- Upright of a rover's portal. It carries half of a lamp carrier that is set by hand to different heights.
- Datum: its foot, welded to a 60 mm wide frame tube. Braces reach 126 mm up both sides. Its top is at 1,096.
- The carrier grips it with three M8 bolts 50 apart, centred from 523 to 1,023 in steps of 50. A rest pin goes in 100 below the centre. Each bolt runs in a 14 mm steel tube, put in from the far side.
- The carrier's frame is 60 deep, and its cheeks lie flat on both.
- Seven 6.5 mm lamp cables enter at 26 on the inner face and leave at 373 on the far face, through 40 mm entries.
- Sensor leads leave the outer face at 230 and 1,065, through 20 mm bushes. An earth lead leaves the far face at 283.
- Load: 12 kg at up to 1 g sideways.
- Outdoors. 40 a year.

The post is a beam, a bolt rail and a cable duct at once, so it is a closed tube. A standard 60 × 60 × 3 section in 6063-T6 matches the carrier's depth and leaves a 54 mm duct. It is sawn to 1,096 mm.

Thirteen pairs of holes from 423 to 1,023 give the steps. They are 9 mm on the near side and 14.2 on the far side, which lets the steel tubes in. At the very top step only two of the three bolts find a hole. A fourteenth pair at 1,073 would put a steel tube in front of the lead outlet at 1,065.

The highest bending stress is at the 40 mm port at 373. There 118 N on a 650 mm lever makes 77 N m, or about 11 MPa. The weakest section is at the top of the braces, where welding leaves 6063-T6 a proof stress of about 65 MPa. There the lever is 897 mm, which makes 106 N m, or about 9 MPa: a seventh of that.

Seven pairs of 10 × 3 slots in the outer face take cable ties. That face also has a 20 mm hole at 163 and four 4 mm holes. The post is welded into the portal and then coated, with the 14.2 mm holes plugged: a coat of 0.08 mm in them would leave the steel tubes only 0.04 mm of play.

The model, in CadQuery:

```python
"""Front post. It lies along x with the origin at mid-length, so its foot is at x = -548; the far face is +y and the outer face +z.
The heights in the constants count from the ground, where the foot is at 527."""

import cadquery as cq

THIN = 2
THICK = 3
CLEAR = {3: 3.4, 4: 4.5, 5: 5.5, 6: 6.6, 8: 9, 10: 11}  # ISO 273 clearance holes
SMALL_GROMMET = 16
BUSH = 20
BIG_ENTRY = 40
DECK_Z = 505
DRAIN = 2
FRAME_H = 20
FRAME_Z = DECK_Z + DRAIN + FRAME_H
POST, POST_X, POST_TOP, POST_HOLES, POST_PITCH, FIRST_HOLE, TUBE_R = 60, 430, 1625, 13, 50, 950, 3
TIE_SLOT, TIE_Y, TIE_Z = (10, 3), 19, [1465 - 100 * k for k in range(7)]  # for cable ties, in the posts' outer faces
OUTER_HOLES, POST_PLUG_Z, POST_PLUG_D = [1415 - 200 * k for k in range(4)], 690, 20
LOOP_PORT_Z, FEED_Z, AERIAL_PORT_Z = 900, 553, 1592  # cable holes in the posts
SPACER_HOLE = 14.2
BOND_X = POST_X + 15
BOND_PORT_Z = 810
LIDAR_PORT_Z = 757

POST_L = POST_TOP - THIN - FRAME_Z
POST_MID = FRAME_Z + POST_L / 2
HOLE_Z = [FIRST_HOLE + k * POST_PITCH for k in range(POST_HOLES)]
TIE_SLOTS = [(z - POST_MID, s * TIE_Y) for z in TIE_Z for s in (-1, 1)]


def along(heights):
    """Points on the centre line of a face, at heights from the ground."""
    return [(z - POST_MID, 0) for z in heights]


def make_front_post():
    """The post stands with its x up, its y toward the rover's right and its z toward the front."""
    near = cq.Workplane("XZ", origin=(0, -POST / 2, 0))
    far = cq.Workplane("XZ", origin=(0, POST / 2, 0))
    inner = cq.Workplane("XY", origin=(0, 0, -POST / 2))
    outer = cq.Workplane("XY", origin=(0, 0, POST / 2))

    bore = cq.Workplane("XY").box(POST_L + 2, POST - 2 * THICK, POST - 2 * THICK)
    tube = cq.Workplane("XY").box(POST_L, POST, POST).edges("|X").fillet(TUBE_R).cut(bore)

    tube = tube.copyWorkplane(near).pushPoints(along(HOLE_Z)).circle(CLEAR[8] / 2).cutBlind(-THICK)

    tube = (
        tube.copyWorkplane(far)
        .pushPoints(along(HOLE_Z)).circle(SPACER_HOLE / 2).cutBlind(THICK)
        .copyWorkplane(far)
        .pushPoints(along([LOOP_PORT_Z])).circle(BIG_ENTRY / 2).cutBlind(THICK)
        .copyWorkplane(far)
        .pushPoints([(BOND_PORT_Z - POST_MID, BOND_X - POST_X)]).circle(SMALL_GROMMET / 2).cutBlind(THICK)
    )

    tube = tube.copyWorkplane(inner).pushPoints(along([FEED_Z])).circle(BIG_ENTRY / 2).cutBlind(THICK)

    return (
        tube.copyWorkplane(outer)
        .pushPoints(along([LIDAR_PORT_Z, AERIAL_PORT_Z])).circle(BUSH / 2).cutBlind(-THICK)
        .copyWorkplane(outer)
        .pushPoints(along([POST_PLUG_Z])).circle(POST_PLUG_D / 2).cutBlind(-THICK)
        .copyWorkplane(outer)
        .pushPoints(along(OUTER_HOLES)).circle(4 / 2).cutBlind(-THICK)
        .copyWorkplane(outer)
        .pushPoints(TIE_SLOTS).slot2D(*TIE_SLOT).cutBlind(-THICK)
    )


result = make_front_post()
```
